The free end of a 16 mm ball screw lies inside a hollow rod and would whip without support. The rod's bore is 24 mm; it slides 300 mm over the screw without turning, while the screw turns at up to 420 rpm.

The support sits on the screw's 12 mm end journal, in the 4 mm between the thread's shoulder and a steel collar 22 mm across, and turns with the screw. Air must get past it, because the space ahead of it grows and shrinks with the stroke. If the nut overruns, a buffer ring, 15.5 mm inside and 22 mm outside, presses on its rear face with up to 4 kN. The inside is greased and sees -40 to +85 °C. Yearly need: 20,000.

A greased plastic piece can run in the rod's bore without scoring it, so this is a nylon moulding, pressed on the journal with a bore of 11.92 mm.

Its core is a 22 mm disc, as wide as buffer and collar, so an overrun passes straight through in compression: 4000 N over the buffer's 191 mm² is 21 MPa. Four rounded pads stand out from the disc to 23.7 mm and leave 0.15 mm to the bore on each side. Only they touch the rod.

Between the pads a gap of about 1 mm stays open for air and grease. A full ring at the pads' diameter would nearly close the bore and make the rod pump. At 420 rpm the pads rub at about 0.5 m/s. The 4 mm length fills the space on the journal, and slight draft frees the part from its mould.

The model, in build123d:

```python
"""Tip support."""

from math import radians, tan
from build123d import *

CUT = Mode.SUBTRACT
CENTRE = (0, 0)
DRAFT = 1
LEAST_DRAFT = 0.6
ROD_BORE = 24
JOURNAL = 12
STOP_D = 22
SUPPORT_LENGTH = 4


def rod(d, z0, z1, places=(CENTRE,), mode=Mode.ADD):
    with Locations([(*place, (z0 + z1) / 2) for place in places]):
        Cylinder(d / 2, abs(z1 - z0), mode=mode)


def post(d, z0, z1, places=(CENTRE,), mode=Mode.ADD, draft=DRAFT):
    """A cone that is d across at z0 and grows by its draft toward z1."""
    for place in places:
        plane = Plane((*place, z0), z_dir=(0, 0, z1 - z0))
        add(Solid.make_cone(d / 2, d / 2 + abs(z1 - z0) * tan(radians(draft)), abs(z1 - z0), plane), mode=mode)


with BuildPart() as part:
    with BuildSketch():
        with PolarLocations(ROD_BORE / 2 - 3.15, 4, 45):
            RectangleRounded(6, 2.6, 1)
    extrude(amount=SUPPORT_LENGTH, taper=LEAST_DRAFT)
    post(STOP_D, SUPPORT_LENGTH, 0)
    rod(JOURNAL - 0.08, 0, SUPPORT_LENGTH, mode=CUT)

result = part.part
```
